Joins a motor to a planetary gearbox in a cordless tool, and keeps the gearbox's ring from turning. Distances in mm from the metal casting in front, along the shaft:

- Ring gear: 46.9 in diameter, standing 12 into this part, with four half-round grooves of 4 mm in its rim, on the vertical and horizontal axes. Torque on it: 2.8 N m.
- A 1 mm thrust washer, 42.4 across, lies behind the ring and needs a flat floor.
- Motor: face at 16.5, 48 in diameter, 0.4 kg, centring collar 15 x 2, two M3 threads 25 apart and 6 deep.
- Casting in front and housing behind share an oval outline, 60 wide and 69 high. The housing starts at 4 and is 55 wide inside.
- Four 4 mm screws pass from casting to housing at ±23 across, ±22 up.
- 3,000 a year; motor heat, grease.

The part is a cup with a flange, and the forces are small: 2.8 N m at 23.5 mm radius is 30 N on each of four keys. Moulded PA6-GF30 carries that, and gives keys, holes and flange in one shot.

The flange is 4 mm thick and follows the oval, with four ears around 4.5 mm holes. The screws clamp it between casting and housing. Behind it the cup is 52 mm outside, clear of the housing's 55.

Inside, the bore is 47.3 mm at the mouth and narrows by 0.6 degrees for draft, so the ring keeps about 0.15 mm of play at its inner end. Half-round ribs along the bore enter the ring's grooves. They are 3.6 mm at the mouth, and the draft thickens them to 3.85 mm at the ring's inner end, which leaves about 0.09 mm a side there. Ribs of 4 mm, like the grooves, would thicken to 4.25 mm and overlap the grooves' edges by about 0.1 mm a side, and the ring would jam some 2 mm in. The wall is about 2.3 mm.

The floor lies at 13 mm, behind the thrust washer, which leaves 3.5 mm up to the motor. A 15.05 mm hole centres the motor's collar. The two motor screws are countersunk, so that the washer lies flat over them.

CAD program (CadQuery, mm):

```python
"""Gear case. x runs along the shaft toward the motor, and z up; the face of the casting in front lies at x = 250.5."""

import math

import cadquery as cq

CLEAR = {3: 3.4, 4: 4.5, 5: 5.5, 6: 6.6}  # clearance holes, by thread
RIB_DRAFT = 0.6
MAIN_BEARING = (17, 47, 14)
MOUNT_END = 250.5
MOUNT_OVAL = (30, 34.5)
EARS, EAR_R = [(s * 23, t * 22) for t in (1, -1) for s in (-1, 1)], 5
THRUST_X = 262.5
THRUST_T = 1
MOTOR_X = 267
RING_D, RING_KEY_D, GEAR_CASE_D = MAIN_BEARING[1] - 0.1, 4, 52
RIB_D = RING_KEY_D - 0.4  # at the mouth: draft thickens the ribs by 0.25 along the ring, and they must still enter its grooves
MOTOR_PILOT_D = 15
MOTOR_SCREW_Y = 12.5
HOUSING_X = 254.5


def across(x):
    return cq.Workplane("YZ", origin=(x, 0, 0))


def drilled_from(x):
    """A workplane at x whose holes run towards the motor."""
    return cq.Workplane(cq.Plane(origin=(x, 0, 0), xDir=(0, 1, 0), normal=(-1, 0, 0)))


def ear(y, z):
    return (
        across(MOUNT_END)
        .center(0.85 * y, 0.85 * z)
        .slot2D(0.3 * math.hypot(y, z) + 2 * EAR_R, 2 * EAR_R, math.degrees(math.atan2(z, y)))
        .extrude(HOUSING_X - MOUNT_END, taper=1.5)
    )


def gear_case_room():
    depth = THRUST_X + THRUST_T - MOUNT_END
    keys = (
        across(MOUNT_END)
        .polarArray(RING_D / 2 + 0.2, 0, 360, 4)
        .circle(RIB_D / 2)
        .extrude(depth, taper=-RIB_DRAFT)
    )
    return across(MOUNT_END).circle(RING_D / 2 + 0.2).extrude(depth, taper=RIB_DRAFT).cut(keys)


case = (
    across(MOUNT_END)
    .ellipse(*MOUNT_OVAL)
    .workplane(offset=HOUSING_X - MOUNT_END)
    .ellipse(MOUNT_OVAL[0] - 0.1, MOUNT_OVAL[1] - 0.1)
    .loft()
)
for y, z in EARS:
    case = case.union(ear(y, z))

housing = (
    cq.Workplane("XY")
    .polyline([
        (HOUSING_X, 0),
        (HOUSING_X, GEAR_CASE_D / 2),
        (MOTOR_X, GEAR_CASE_D / 2 - 0.25),
        (MOTOR_X, 0),
    ])
    .close()
    .revolve(360, (0, 0, 0), (1, 0, 0))
)
case = case.union(housing).cut(gear_case_room())

floor = THRUST_X + THRUST_T
case = (
    case.copyWorkplane(drilled_from(floor))
    .pushPoints([(0, 0)])
    .hole(MOTOR_PILOT_D + 0.05)
)
case = (
    case.copyWorkplane(drilled_from(floor))
    .pushPoints([(-MOTOR_SCREW_Y, 0), (MOTOR_SCREW_Y, 0)])
    .cskHole(CLEAR[3], 7, 90)
)
case = case.copyWorkplane(drilled_from(MOUNT_END)).pushPoints(EARS).hole(CLEAR[4])

result = case
```
